Hot wiring and insulation behind a waffle iron's upper baking plate need a cover that also passes the handle's pull, up to 44 N, into the plate. Take the plate's centre, on the plane of its skirt's edge, as datum. The skirt is 219 mm square with a 5 mm wall, and the cover seats on it. Four M5 spacers at (±92, ±82) mm end 50 mm above that plane. In the rear wall, 115 mm back, an M12 conduit fitting sits 70 mm to the left and 15.5 mm up, and an M5 weld nut with a 7 mm pilot sits in the middle, 12.5 mm up. Separate 1.2 mm end plates are welded on, to 230 mm overall; their seating ledges are 203.2 mm long and centred 3 mm toward the rear, so that they fit one way only. It is wiped wet. 1,500 a year.

A drawn hood would need a deep-drawing tool, which 1,500 a year hardly repays. This cover is one strip of 1.21 mm stainless 304: laser cut, its ledges folded, then rolled round at 25 mm radius. Both ends stay open for the rolls until the end plates are welded on.

The top's inner face lies 50 mm above the skirt's edge, flush with the spacers, and has four 5.5 mm holes for their screws. The strip is 227.6 mm wide, so the two end plates bring it to 230 mm.

The front ledge is 16 mm wide and the rear one 10 mm. They leave 0.4 mm at each end of the offset ledges on the end plates, and an end plate put in the wrong way round runs into them. The rear wall has a 12.3 mm hole for the conduit and a 7 mm one for the weld nut.

CAD program (CadQuery, mm):

```python
"""Lid cover, drawn upside down: its top is the floor here and faces -z, its rear +y and its left +x. The skirt's edge lies at z = -26.5."""

import cadquery as cq

SHEET = 1.21
FOLD_R = 2 * SHEET
CLEAR = {5: 5.5, 12: 12.3}  # clearance holes by thread
PILOT_D = 7
SKIRT_Z = -26.5
SPACER_L = 50
SPACERS = [(i * 92, j * 82) for i in (-1, 1) for j in (-1, 1)]
PAN, PAN_H, PAN_R, LEDGE = 230, SPACER_L + SHEET, 25, 13
PAN_Z = SKIRT_Z - PAN_H
LEDGE_SHIFT = 3  # the lid's front ledge is this much wider and its rear one narrower, so that no end plate fits another's place
STAR_Z = -39
CONDUIT_X = 70
CONDUIT_Z = -42
LID_PORT = (CONDUIT_X, CONDUIT_Z)


def wrapper(floor_holes, diameter, shift=0):
    """Front and back roll into the floor, and each has a ledge; both ends are open until the end plates are welded on."""
    pan = (
        cq.Workplane("XY", origin=(0, 0, PAN_Z))
        .box(PAN - 2 * SHEET, PAN, PAN_H, centered=(True, True, False))
        .edges("|X and <Z").fillet(PAN_R)
        .edges("|X and >Z").fillet(FOLD_R)
        .faces("<X or >X").shell(-SHEET)
    )
    opening = (
        cq.Workplane("XY", origin=(0, shift, SKIRT_Z))
        .rect(PAN, PAN - 2 * LEDGE)
        .extrude(-2 * SHEET)
    )
    drills = (
        cq.Workplane("XY", origin=(0, 0, PAN_Z))
        .pushPoints(floor_holes)
        .circle(diameter / 2)
        .extrude(SHEET)
    )
    return pan.cut(opening).cut(drills)


back_holes = (
    cq.Workplane("XZ", origin=(0, PAN / 2, 0))
    .pushPoints([(0, STAR_Z)]).circle(PILOT_D / 2)
    .pushPoints([LID_PORT]).circle(CLEAR[12] / 2)
    .extrude(SHEET)
)

result = wrapper(SPACERS, CLEAR[5], LEDGE_SHIFT).cut(back_holes)
```
